This block stays on a ceiling and carries a 130 g winch that slides in by hand. Millimetres from the middle of its underside, Z up, Y to the rear.

- Above: bonded to a clear polycarbonate plate, 68×60, and as inconspicuous.
- Winch foot, entering from the rear: two rails, 11 across, with wings 15 across and 1.6 thick, undersides at Z=1. They taper 0.5° a side as far as Y=−4, then about 1 mm a side to the nose at Y=−10.9. Ears on the tail stop at Y=15.1.
- Between the rails: a channel 6.6 wide. Forward of Y=−4 a floor closes it, top at Z=0.9.
- The case props against the underside, 18.4 across.

Loads: 20 N down, or 8 N in any direction at a point 77 below and 9.7 behind the datum. The foot must not creep out, yet must release to a hand pull of about 12 N. 60,000 a year.

Clear PC matches the plate, so the two can be solvent-welded, and moulding in a polished tool keeps the block clear. It measures 19 × 30 × 3.9 mm.

The slot starts 15.4 mm wide and 1.8 mm high and narrows with the foot, so play stays small as far as Y = −4. Its mouth flares, because the user finds it by feel. Lips 1 mm thick carry the wings. A sideways 8 N gives 8 × 77 / 16 = about 39 N on one lip, so the lips run unbroken along both sides.

A spring finger, 5 mm wide, 1.3 mm thick and 12.9 mm long, reaches back from the front wall. Its detent drops 0.6 mm behind the edge of the foot's floor, with a gentle ramp for entry and a steeper one for release. I expect the detent alone to hold 4 to 5 N; friction must supply the rest of the 12 N, which needs testing. A window in the roof lets the finger rise and lets the mould form it without a slide.

The part in build123d (millimetres):

```python
"""Mount block."""

from build123d import *

draft = 1
rib_draft = 0.5
seam_z = 23
flat_y = 38.4
block_w, block_l, block_h, block_r, block_wall, block_gap = 19, 30, 3.9, 1.5, 1.6, 0.4
mount_z = 19  # middle of block and plate, from the back face of the winch's case
foot_w = 15
foot_t = 1.6
neck_w = 11
catch_t = 1
lip_t, foot_play, neck_play, mouth_lead, mouth_l = 1, 0.2, 0.3, 0.45, 2
detent, finger_w, finger_h, finger_slit = 0.6, 5, 1.3, 1
block_y = flat_y + block_gap
catch_y = flat_y + 0.3
slot_end, catch_at = block_wall - block_l / 2, mount_z - seam_z  # along the block
finger_z = catch_y + catch_t + foot_play - block_y
finger_tip = catch_at + 3.5


def foot_slot():
    """The room for the foot's wings in the mount block, drafted as the foot is, with a flared mouth."""
    with BuildPart() as slot:
        for flare, depth, taper in ((0, block_l - block_wall, rib_draft), (mouth_lead, 1, 25)):
            with BuildSketch(Plane.XZ.offset(-block_l / 2)):
                with Locations((0, lip_t - flare)):
                    Rectangle(foot_w + 2 * (foot_play + flare), foot_t + foot_play + flare, align=(Align.CENTER, Align.MIN))
            extrude(amount=depth, taper=taper)
    return slot.part


def neck_slot():
    """The way for the foot's rails through the block's underside."""
    edge = neck_w / 2 + neck_play
    side = [(edge - 0.2, slot_end), (edge, block_l / 2 - mouth_l), (edge + 2 * mouth_lead, block_l / 2 + 1)]
    with BuildSketch() as slot:
        Polygon(*side, *[(-x, y) for x, y in side[::-1]], align=None)
    return slot.sketch


def finger_window():
    """The opening in the block's roof, into which the finger rises."""
    with BuildPart() as window:
        with Locations((0, slot_end, finger_z)):
            Box(finger_w + 2 * finger_slit, finger_tip + finger_slit - slot_end, block_h, align=(Align.CENTER, Align.MIN, Align.MIN))
    return window.part


with BuildPart() as block:
    with BuildSketch():
        RectangleRounded(block_w, block_l, block_r)
    extrude(amount=block_h, taper=draft)
    add(foot_slot(), mode=Mode.SUBTRACT)
    extrude(neck_slot(), amount=lip_t + 0.5, mode=Mode.SUBTRACT)
    add(finger_window(), mode=Mode.SUBTRACT)
    # Spring finger, whose ramped detent drops in behind the foot's floor
    hook_z, top = finger_z - foot_play - detent, finger_z + finger_h
    with BuildSketch(Plane.YZ):
        Polygon((slot_end - 0.5, finger_z), (catch_at - 0.05, finger_z), (catch_at + 0.55, hook_z), (catch_at + 1.05, hook_z), (finger_tip, finger_z + 0.4), (finger_tip, top), (slot_end - 0.5, top), align=None)
    extrude(amount=finger_w / 2, both=True)

result = block.part
```
